This gear turns a motor's drive through a right angle and passes it on to a spur gear. Heights are from the motor axis, which crosses this gear's axis.
- Runs free on a fixed 2 mm steel pin and rests on a 4.4 mm boss at -4.6 mm.
- Driven by a nylon pinion: 8 teeth, module 0.5, shift +0.35, tip radius 2.65 mm. It reaches to 4.05 mm from the pin's axis. Reduction 3.25.
- Drives a nylon gear: 36 teeth, shift -0.4, axis 11.25 mm away, from -1 to 1.5 mm high, which sweeps over this gear's rim.
- Another gear on the pin starts at 3.3 mm.
- An axle boss reaches to 7.4 mm from the pin's axis.
- Speed 3,700 rpm; 0.0064 N m with the motor stalled, plus the losses of the gears after it.
- Greased, in a closed case. 12,000 a year.

A reduction of 3.25 from 8 teeth needs 26, and a centre distance of 11.25 mm at module 0.5 leaves 9 for the small pinion. I mould both as one piece in acetal, which slides well on steel and on nylon.

The 26 teeth stand on a ring from 6.35 to 7.2 mm radius, just inside the axle boss. Their tips end at -1.65 mm, so the large gear passes 0.65 mm above. The motor pinion rolls at a different radius along each tooth, so the gaps change shape from the inside of the ring to the outside.

The disc is 1.2 mm thick. Its flat back lies on the boss and sets how deep the crown teeth mesh.

Nine teeth are few, so that pinion has a shift of +0.4, which thickens its feet and matches its mate. It ends at 3.2 mm, 0.1 below the next gear. The bore is 2.1 mm.

CAD program (build123d, mm):

```python
"""Crown gear."""

import math
from build123d import *

UP = (Align.CENTER, Align.CENTER, Align.MIN)
LEAD_IN = 0.3
PIN_D = 2
MODULE, PRESSURE_ANGLE, BACKLASH = 0.5, 20, 0.1
PINION_TEETH, CROWN_TEETH = 8, 26
CROWN_PINION_TEETH = 9
PINION_SHIFT = 0.35
CROWN_PINION_SHIFT = 0.4
SMALL_ADDENDUM, CROWN_ADDENDUM, SECOND_ADDENDUM, TIP_CLEARANCE = 0.95, 1.05, 1.3, 0.25
END_PLAY = 0.1
PIN_BORE = PIN_D + 0.1
CROWN_Z, CROWN_DISC_T, CROWN_RING_IN, CROWN_RING_OUT = -4.6, 1.2, 6.35, 7.2
THIRD_Z = 3.3


def tan(degrees):
    return math.tan(math.radians(degrees))


def polar(radius, angle):
    return radius * math.cos(angle), radius * math.sin(angle)


def lead_in(d, z, way, width=LEAD_IN):
    """The chamfer at the mouth of a bore of diameter d that runs from z along way, 1 or -1."""
    with Locations(Location((0, 0, z), (180 * (way < 0), 0, 0))):
        Cone(d / 2 + width, d / 2 - width, 2 * LEAD_IN, align=UP, mode=Mode.SUBTRACT)


def half_tooth_angle(teeth, shift, radius):
    """Half the angle that an involute tooth fills at this radius, without backlash."""
    pressure = math.radians(PRESSURE_ANGLE)
    rolled = math.acos(min(MODULE * teeth / 2 * math.cos(pressure) / radius, 1))
    return (math.pi / 2 + 2 * shift * math.tan(pressure)) / teeth + math.tan(pressure) - pressure - math.tan(rolled) + rolled


def gear_outline(teeth, shift=0, addendum=1, mate_addendum=1, thinning=BACKLASH / 2):
    """Involute teeth, the first one on +x. The two smallest pinions leave all thinning to their mates."""
    pitch_r = MODULE * teeth / 2
    root_r, tip_r = pitch_r + MODULE * (shift - mate_addendum - TIP_CLEARANCE), pitch_r + MODULE * (shift + addendum)
    foot_r = max(root_r, pitch_r * math.cos(math.radians(PRESSURE_ANGLE)))
    radii = [foot_r + (tip_r - foot_r) * share for share in (0, 0.1, 0.3, 0.6, 1)]
    flank = [(r, half_tooth_angle(teeth, shift, r) - thinning / 2 / pitch_r) for r in radii]
    foot, tip, sunk_r = flank[0][1], flank[-1][1], root_r - MODULE / 5
    with BuildSketch() as tooth:
        with BuildLine():
            for way in (-1, 1):
                Spline([polar(r, way * angle) for r, angle in flank])
            ThreePointArc(polar(tip_r, -tip), (tip_r, 0), polar(tip_r, tip))
            Polyline(polar(foot_r, -foot), polar(sunk_r, -foot), polar(sunk_r, foot), polar(foot_r, foot))
        make_face()
    with BuildSketch() as outline:
        Circle(root_r)
        with PolarLocations(0, teeth):
            add(tooth.sketch)
    return outline.sketch


def crown_gap(radius):
    """The gap between two crown teeth at this radius: the rack that rolls with the motor pinion there."""
    rolling_r = radius * PINION_TEETH / CROWN_TEETH
    base_r = MODULE * PINION_TEETH / 2 * math.cos(math.radians(PRESSURE_ANGLE))
    slope = math.tan(math.acos(base_r / rolling_r))
    half = rolling_r * half_tooth_angle(PINION_TEETH, PINION_SHIFT, rolling_r) + BACKLASH / 2
    line = -MODULE * (PINION_TEETH / 2 + PINION_SHIFT)
    root, tip = line - MODULE * (SMALL_ADDENDUM + TIP_CLEARANCE), line + MODULE * CROWN_ADDENDUM
    # At the ring's inner end the tips are eased, to pass the pinion's roots
    low, high = half + (root + rolling_r) * slope, half + (tip + rolling_r) * max(slope, tan(PRESSURE_ANGLE))
    with BuildSketch(Plane.YZ.offset(radius)) as gap:
        Polygon((-low, root), (low, root), (high, tip), (-high, tip), align=None)
    return gap.sketch


gap = loft([crown_gap(CROWN_RING_IN - 0.1), crown_gap(CROWN_RING_OUT + 0.05)], ruled=True)
tips = -MODULE * (PINION_TEETH / 2 + PINION_SHIFT - CROWN_ADDENDUM)
with BuildPart() as gear:
    with BuildSketch(Plane.XY.offset(CROWN_Z)):
        Circle(CROWN_RING_OUT)
    extrude(amount=tips - CROWN_Z)
    with BuildSketch(Plane.XY.offset(CROWN_Z + CROWN_DISC_T)):
        Circle(CROWN_RING_IN)
    extrude(amount=-CROWN_Z, mode=Mode.SUBTRACT)
    with PolarLocations(0, CROWN_TEETH):
        add(gap, mode=Mode.SUBTRACT)
    with BuildSketch(Plane.XY.offset(CROWN_Z + CROWN_DISC_T)):
        add(gear_outline(CROWN_PINION_TEETH, CROWN_PINION_SHIFT, SMALL_ADDENDUM, SECOND_ADDENDUM, thinning=0))
    extrude(amount=THIRD_Z - END_PLAY - CROWN_Z - CROWN_DISC_T)
    Hole(PIN_BORE / 2)
    lead_in(PIN_BORE, CROWN_Z, 1)

result = gear.part
```
